The rear upright of our tray robot is an aluminium profile with open chambers towards the trays. Please close that side. Guests see it, and it is wiped every day.

Datum: the middle of the upright's lower end. The flat face is 240 mm wide; with its plastic cap the upright is 657 mm high, and the cap's upper corners have a radius of 20 mm. The cover is held by M4 screws at heights of 262 and 552 mm, 34 mm to each side. Two tray supports bear on it and are clamped through it with M5 screws at 269 and 559 mm, 20 and 48 mm to each side; each support carries 10 kg between this upright and another.

A hatch, 99.4 x 45.4 mm with 5.7 mm corners, sits flush at 628 mm. A rating label for a field of 68 x 130 mm goes at 96 mm; its edges must not catch a cloth. We build 2,000 a year.

A flat plate is enough here, because the profile behind it is stiff and the supports' screws clamp straight through into it. I cut it by laser from 1.9 mm aluminium 5052 and powder-coat it. Being aluminium like the upright, it sets up no corrosion between the two. A plastic cover would creep under the M5 screws, and the supports would work loose.

The outline follows the upright: 240 x 657 mm, with 20 mm corners at the top where the cap is round and 1 mm at the bottom. The screw holes are plain clearance holes, 4.5 and 5.5 mm. The hatch opening is 100 x 46 mm with 6 mm corners, which leaves 0.3 mm all round the hatch, less the powder coat.

For the label I mill a pocket 0.5 mm deep, which keeps its edges below the surface and leaves 1.4 mm of metal. It is the only cut that the laser can't make.

The model, in FreeCAD:

```python
"""Rear cover. The middle of the upright's lower end, on its flat face, is at x = 0, y = 200, z = 361; z is up, and the trays lie toward -y."""

import FreeCAD as App
import Part
from FreeCAD import Vector

SHEET_T = 1.9
CLEAR = {3: 3.4, 4: 4.5, 5: 5.5, 6: 6.6, 8: 9}  # clearance holes for metric screws
SIDES = (1, -1)
BASE_TOP = 360
COLUMN_SEAL_GAP = 1
COLUMN_Z = BASE_TOP + COLUMN_SEAL_GAP
TRAY_PITCH = 290
TRAY_SEATS = [BASE_TOP + k * TRAY_PITCH for k in range(3)]
SUPPORT_SCREW_X, SUPPORT_SCREW_DROP = (-48, -20, 20, 48), 20
COVER_SCREW_X = 34
COVER_SCREW_DROP = 27
COLUMN_W, COLUMN_Y = 240, 200  # the upright's width, and its flat face towards the trays
COVER_Y = COLUMN_Y - SHEET_T
REAR_TOP = 1018
CAP_R = 20
HATCH_Z, HATCH_W, HATCH_H, HATCH_R = 989, 100, 46, 6
LABEL_Z, LABEL_W, LABEL_H, LABEL_R, LABEL_DEPTH = 457, 68, 130, 5, 0.5  # recess for the rating label


def plate(width, z_low, z_high, y_low, y_high, r_low, r_high):
    """An upright plate that is symmetric about x = 0, with rounded lower and upper corners."""
    thickness = y_high - y_low
    shape = Part.makeBox(width, thickness, z_high - z_low, Vector(-width / 2, y_low, z_low))
    for z, radius in ((z_low, r_low), (z_high, r_high)):
        corners = [e for e in shape.Edges
                   if abs(e.Length - thickness) < 1e-6 and abs(e.CenterOfMass.z - z) < 1e-6]
        shape = shape.makeFillet(radius, corners)
    return shape


def drills(places, d):
    """Cylinders along y that go right through the sheet at places (x, z)."""
    return [Part.makeCylinder(d / 2, SHEET_T + 2, Vector(x, COVER_Y - 1, z), Vector(0, 1, 0))
            for x, z in places]


def support_screws():
    return [(x, z - SUPPORT_SCREW_DROP) for z in TRAY_SEATS[1:] for x in SUPPORT_SCREW_X]


def cover_screws():
    return [(s * COVER_SCREW_X, z - COVER_SCREW_DROP) for z in TRAY_SEATS[1:] for s in SIDES]


cover = plate(COLUMN_W, COLUMN_Z, REAR_TOP, COVER_Y, COLUMN_Y, 1, CAP_R)
hatch = plate(HATCH_W, HATCH_Z - HATCH_H / 2, HATCH_Z + HATCH_H / 2,
              COVER_Y - 1, COLUMN_Y + 1, HATCH_R, HATCH_R)
label = plate(LABEL_W, LABEL_Z - LABEL_H / 2, LABEL_Z + LABEL_H / 2,
              COVER_Y - 1, COVER_Y + LABEL_DEPTH, LABEL_R, LABEL_R)
cover = cover.cut([hatch, label, *drills(support_screws(), CLEAR[5]), *drills(cover_screws(), CLEAR[4])])

result = cover
Part.show(result)
```
